- Keeps a rod seal in its pocket at the lower end of a cold head's housing, and lets it out for service.
- Datum: the housing's end face, towards the cylinder, and the rod's axis.
- The pocket is 18.2 mm across and its mouth lies 3 mm inside the end face. It holds a PTFE ring, 13 mm outside, with an O-ring round it.
- The rod is 9.94 mm thick and slides 25 mm, 72 times a minute, guided by a bush with 0.03 mm of play all round.
- A displacer rises to 1.5 mm from the end face. Gas left in hollows there does no work.
- A gas passage opens in the end face from 19.6 mm off the axis. Inside that radius the housing can be recessed and tapped to suit.
- Gas pressure pushes the seal away from this part; only the rod's drag pulls the seal onto it.
- Dry helium, 7 to 21 bar. 400 a year.

With a displacer coming to 1.5 mm, nothing may stand out of the end face. The gland is therefore a plain disc, 3 mm thick, that fills its recess flush. Three countersunk M3 screws hold it, since an ordinary M3 cap head is 3 mm high and would be struck. The countersinks take 1.66 mm and leave 1.34 mm of metal under the heads.

The screws sit on a 25.5 mm circle, which leaves about 2 mm of housing between their threads and the seal pocket. The disc is 34.8 mm across, so its 35 mm recess stays 2 mm clear of the gas passage.

The 10.5 mm bore leaves 0.28 mm round the rod. That is far more than the bush's play, so the gland never rubs. It still backs the PTFE ring over 1.25 mm of its width.

The load is only seal drag, so 6061 aluminium is enough. I part the disc off bar and drill it in a jig.

The part in CadQuery (millimetres):

```python
"""Seal gland."""

import cadquery as cq

CLEAR = {3: 3.4, 4: 4.5, 5: 5.5, 6: 6.6, 8: 9}
GLAND_D, GLAND_BORE, GLAND_T, GLAND_PCD, GLAND_SINK = 35, 10.5, 3, 25.5, 6.72

gland = (
    cq.Workplane("XY")
    .circle((GLAND_D - 0.2) / 2)
    .circle(GLAND_BORE / 2)
    .extrude(-GLAND_T)
    .polarArray(GLAND_PCD / 2, 60, 360, 3)
    .cskHole(CLEAR[3], GLAND_SINK, 90)  # ISO 10642 M3
)

result = gland
```
